On a folding crop-spraying drone, a clip on the side rail holds a folded arm during transport. The arm is a 50 mm carbon tube that swings in almost level from outside. Measured from the rail's flat outer face and mid-height, its seated axis passes 61 mm out and 54 mm up, slanting about 6° inward and 6° upward toward the tail. The rail is 70 mm high and has two M4 threads, one at mid-height and one 24 mm below. A sideways jolt of 40 N at the arm's drive, about 70 N at the clip, must not free the tube, but a firm pull by hand must. The clip meets spray mix, sun and dust. We need 800 a year.

The clip has to spring every time the arm is stowed, so I mould it in glass-filled nylon, with the jaw in one piece with the foot. The mould opens along the rail, with 0.6° of draft from the middle.

The mouth faces outward. Over the tube lies a jaw about 36 mm long, 4.5 mm thick at its root and 2.9 mm near the lip, so that the bending spreads along it. The lip stands 23.4 mm above the bore's axis and the tube 25 mm, which makes 1.6 mm of lift. At the clip's tail edge the slanting tube stands 1.5 mm higher, and it rises about 1 mm more as it swings out; the lip's rounding gives back 0.3 mm. So the tube must lift the lip by about 3.8 mm. Whether that holds 70 N is to be tested.

The bore is 55 mm because a slanting 50 mm tube shifts about 4 mm over the 30 mm width. Pockets from both sides leave thin walls on a 2.6 mm web. The screw holes run across the mould's opening and are drilled afterwards, through a 4 mm foot.

The part in FreeCAD (millimetres):

```python
"""High clip. x out from the rail, y up. The sprung jaw holds a folded arm: the high clip a front arm, the low clip a rear arm, whose weight pulls out with 15 N."""

import math
import FreeCAD as App
import Part
from FreeCAD import Vector

LEFT = 1
FRONT = -1
REAR = 1
ARM_Z = 555
JOINT = {FRONT: (240, -340), REAR: (222, 294)}      # where sleeve and hinge base meet
SWEEP = {FRONT: 38, REAR: 40}
PIN_ROLL = {FRONT: 8, REAR: -13}                    # front arms fold back and up, rear arms forward and down
FOLD = {FRONT: 133.5, REAR: 133.5}
DRAFT = 1
CLEAR = {3: 3.4, 4: 4.5, 5: 5.5, 6: 6.6, 8: 9}
RAIL_X = 165.5
RAIL_HOLLOW = 21
RAIL_WALL = 4
RAIL_OUT = RAIL_X + RAIL_HOLLOW / 2 + RAIL_WALL
CLIP_Y, CLIP_W, CLIP_BORE, CLIP_SCREW_Z = {FRONT: 147, REAR: -117}, 30, {FRONT: 55, REAR: 56.6}, {FRONT: (-24, 0), REAR: (0, 24)}
CLIP_FOOT, CLIP_JAW, CLIP_TAPER, CLIP_SEAT = 4, 4.5, 1.6, {FRONT: 0.75, REAR: 1.6}  # the slanting tube seats this far past the jaw's middle
CLIP_LIP, CLIP_ROOT = {FRONT: (9.1, 23.4), REAR: (7, 25.4)}, 27  # from the jaw's middle: the lip lies on the seated tube and lifts 3.8 mm to let it pass
PIN_AT = (-21, 39)
UP = Vector(0, 0, 1)


def inset(points, by):
    """An anticlockwise outline with its sides moved inward, all alike or each by its own amount."""
    by = by if isinstance(by, list) else [by] * len(points)
    sides = []
    for (x0, y0), (x1, y1), d in zip(points, points[1:] + points[:1], by):
        length = math.hypot(x1 - x0, y1 - y0)
        a, b = (y0 - y1) / length, (x1 - x0) / length
        sides.append((a, b, a * x0 + b * y0 + d))
    return [((c * e - b * f) / (a * e - b * d), (a * f - c * d) / (a * e - b * d)) for (a, b, c), (d, e, f) in zip(sides[-1:] + sides, sides)]


def outline(points, z):
    """A closed wire at height z through (x, y) or (x, y, corner radius)."""
    corners = [Vector(p[0], p[1], z) for p in points]
    bends = []
    for before, at, after, p in zip(corners[-1:] + corners, corners, corners[1:] + corners[:1], points):
        r = p[2] if len(p) > 2 else 0
        if r:
            a, b = (before - at).normalize(), (after - at).normalize()
            half = a.getAngle(b) / 2
            middle = (a + b).normalize()
            run = r / math.tan(half)
            bends.append((at + a * run, at + middle * (r / math.sin(half) - r), at + b * run))
        else:
            bends.append((at,))
    edges = []
    for bend, following in zip(bends, bends[1:] + bends[:1]):
        if len(bend) == 3:
            edges.append(Part.Arc(*bend).toShape())
        edges.append(Part.LineSegment(bend[-1], following[0]).toShape())
    return Part.Wire(edges)


def faceted(*rings):
    """A solid with flat facets through rings of (outline, z)."""
    return Part.makeLoft([outline(points, z) for points, z in rings], True, True)


def tapered(points, radius, height, taper):
    """A solid on an anticlockwise outline with rounded corners, narrowing upward."""
    by = height * math.tan(math.radians(taper))
    top = []
    for (x0, y0), (x1, y1), (x2, y2), (a, b) in zip(points[-1:] + points, points, points[1:] + points[:1], inset(points, by)):
        convex = (x1 - x0) * (y2 - y1) - (y1 - y0) * (x2 - x1) > 0
        top.append((a, b, radius - by if convex else radius + by))
    return faceted(([(a, b, radius) for a, b in points], 0), (top, height))


def post(at, d, length, draft):
    end = d / 2 - length * math.tan(math.radians(draft))
    return Part.makeCone(d / 2, end, length, Vector(*at), UP)


def block(xs, ys, zs):
    return Part.makeBox(*(abs(b - a) for a, b in (xs, ys, zs)), Vector(min(xs), min(ys), min(zs)))


def drilled(x, y, d, depth):
    """What a drill takes out, going in from (x, y) toward the rail."""
    profile = [(0, -0.5), (d / 2, -0.5), (d / 2, depth), (0, depth + 0.3 * d), (0, -0.5)]
    face = Part.Face(Part.makePolygon([Vector(x - along, y + out, 0) for out, along in profile]))
    return face.revolve(Vector(x, y, 0), Vector(1, 0, 0), 360)


def arm_frame(side, end):
    heading = end * SWEEP[end] if side == LEFT else 180 - end * SWEEP[end]
    return App.Placement(Vector(side * JOINT[end][0], JOINT[end][1], ARM_Z), App.Rotation(UP, heading))


def hinge_frame(side, end):
    roll = PIN_ROLL[end] if side != end else 180 - PIN_ROLL[end]
    return arm_frame(side, end) * App.Placement(Vector(), App.Rotation(Vector(1, 0, 0), roll))


def clip_centre(end):
    """Where the folded left arm passes its clip: out from the rail and up from the rail's middle."""
    folded = hinge_frame(LEFT, end) * App.Placement(Vector(), App.Rotation(UP, FOLD[end]), Vector(*PIN_AT, 0))
    along = folded.Rotation.multVec(Vector(1, 0, 0))
    at = folded.Base + along * ((CLIP_Y[end] - folded.Base.y) / along.y)
    return at.x - RAIL_OUT + CLIP_SEAT[end], at.z - ARM_Z


def clip_bores(end):
    return [b for z in CLIP_SCREW_Z[end] for b in (drilled(50, z, 8, 41), drilled(CLIP_FOOT, z, CLEAR[4], 6))]


end = FRONT
holes = True

(x, y), up, r, (reach, lip) = clip_centre(end), -end, CLIP_BORE[end] / 2, CLIP_LIP[end]
y *= up
back = y + r + 0.8 + CLIP_JAW
below, above = [(0, -34), (14, -34), (x - 22, y - r - 10), (x, y - r - 3.8)], [(x - 41, back), (10, 36), (0, 34)]
jaw = [(x + 17, back - CLIP_TAPER), (x + reach + 0.5, back - CLIP_JAW), (x + reach - 3, back - CLIP_TAPER), (x - CLIP_ROOT + 3, back)]     # it tapers, and follows the lip
clip = tapered([*below, (x + 10, y - r - 3.2), (x + 10, y), (x + 17, y), *jaw, *above], 1, CLIP_W / 2, 0.6)

clip = clip.cut(post((x, y, 0), 2 * r, CLIP_W, -0.6).cut(block((x, x + 40), (y + 10, y + 40), (0, CLIP_W))))

mouth = [(3, 0.3 - r, 0), (40, 3 - r, 0), (40, r + 6, 0), (19, r + 2, 0), (reach, lip, 1), (reach - 4, r + 0.8, 0), (-CLIP_ROOT, r + 0.8, 4), (-CLIP_ROOT, 0, 0)]
rings = [[(x + a, y + b, corner) for (a, b), (*_, corner) in zip(inset([p[:2] for p in mouth], -out), mouth)] for out in (0, 0.32)]
clip = clip.cut(faceted(*zip(rings, (0, CLIP_W))))

pocket = inset([*below, (x - 5, back), *above], [2.5, 2.5, 2.5, 6, CLIP_JAW - 0.6, 2.5, 2.5, CLIP_FOOT - 0.2])
walls = [post((x, y, 0), 2 * r + 5.4, CLIP_W, DRAFT), faceted(*[([(x - deep, y), (x, y), (x, y + 40), (x - deep, y + 40)], z) for deep, z in ((CLIP_ROOT + 3, 0), (CLIP_ROOT + 2.5, CLIP_W))])]
hollow = faceted((inset(pocket, 0.2), 1.3), (pocket, CLIP_W / 2))
for wall in walls:
    hollow = hollow.cut(wall)
clip = clip.cut(hollow)

for z in CLIP_SCREW_Z[end]:
    clip = clip.cut(block((CLIP_FOOT, 12), (up * z - 4.2, up * z + 4.2), (0, 1.3)))

clip = clip.fuse(clip.mirror(Vector(0, 0, 0), UP)).removeSplitter()
if up < 0:
    clip = clip.mirror(Vector(0, 0, 0), Vector(0, 1, 0))
if holes:
    for bore in clip_bores(end):
        clip = clip.cut(bore)

result = clip.removeSplitter()
Part.show(result)
```
